A show dinosaur breathes by two flaps that push its flanks out. This part turns on a gearmotor's shaft between the flaps' two rollers and moves them.

- Rollers: 22 mm diameter, 7 mm wide, on opposite sides of the shaft. Breathed out, their centres are 41 mm from the shaft's axis; both must move out 10 mm together.
- 15 breaths a minute from a shaft that turns at 7.5 rpm.
- Datum along the shaft: the face of its 20 mm collar. The rollers run from 2.8 to 9.8 mm, and the rockers that carry them begin at 13 mm.
- Shaft: 14 mm, key 5 mm wide with its top 9 mm from the axis, end at 11.5 mm with an M6 centre thread.
- Torque 14 N m, peaks of 21 N m.
- Indoors, long daily running.
- 30 a year.

Fifteen breaths from 7.5 turns means two lifts a turn, so the cam is an oval with two equal lobes. Its radius goes from 30 mm on the flanks to 40 mm at the noses, which is the 10 mm asked. Flanks of 50 mm radius run into noses of 25 mm radius; the outline is convex everywhere, so a roller never bridges a hollow.

It is 12 mm thick. That covers the rollers' track, leaves 1 mm to the rockers, and stands 0.5 mm proud of the shaft's end, so a washer and screw in the M6 thread clamp it against the collar. A set screw would need a hole through the track.

The outline is laser cut from S355 plate, the bore reamed and the keyway broached, then the cam is zinc plated. At 21 N m the key's side carries 3,000 N on about 20 mm², or 150 MPa, well below yield.

The part in build123d (millimetres):

```python
"""Breathing cam."""

from collections import namedtuple
from build123d import *

def plate(outline, thickness, holes=(), windows=()):
    """A flat piece with round holes (x, y, diameter) and other cut-outs."""
    with BuildPart() as part:
        with BuildSketch():
            add(outline)
            for window in windows:
                add(window, mode=Mode.SUBTRACT)
            for x, y, d in holes:
                with Locations((x, y)):
                    Circle(d / 2, mode=Mode.SUBTRACT)
        extrude(amount=thickness)
    return part.part


RodEnd = namedtuple("RodEnd", "d ball width head body shank reach depth spacer")  # ISO 12240-4, female
END_10 = RodEnd(10, 19, 14, 28, 10.5, 17, 43, 21, 6)
Gear = namedtuple("Gear", "half top width centres shaft key key_top circle screw spigot motor_d motor_length crank gap hub end")
SMALL_GEAR = Gear(40, 57, 56, 30, 14, 5, 9, 65, 6, 55, 63, 125, 12, 8, 19, END_10)
CAM_LOW, CAM_NOSE, CAM_FLANK = 30, 25, 50


def keyed(blank, gear):
    """Gives a crank or cam its bore and DIN 6885 keyway."""
    with BuildPart() as part:
        add(blank)
        Hole(gear.shaft / 2)
        Box(gear.key_top + 0.3, gear.key, 2 * (gear.crank + gear.gap), align=(Align.MIN, Align.CENTER, Align.CENTER), mode=Mode.SUBTRACT)
    return part.part


with BuildSketch() as oval:
    with Locations((CAM_LOW - CAM_FLANK, 0)):
        Circle(CAM_FLANK)
    with Locations((CAM_FLANK - CAM_LOW, 0)):
        Circle(CAM_FLANK, mode=Mode.INTERSECT)
    fillet([v for v in oval.vertices() if abs(v.X) < 1], CAM_NOSE)

result = keyed(plate(oval.sketch, SMALL_GEAR.crank), SMALL_GEAR)
```
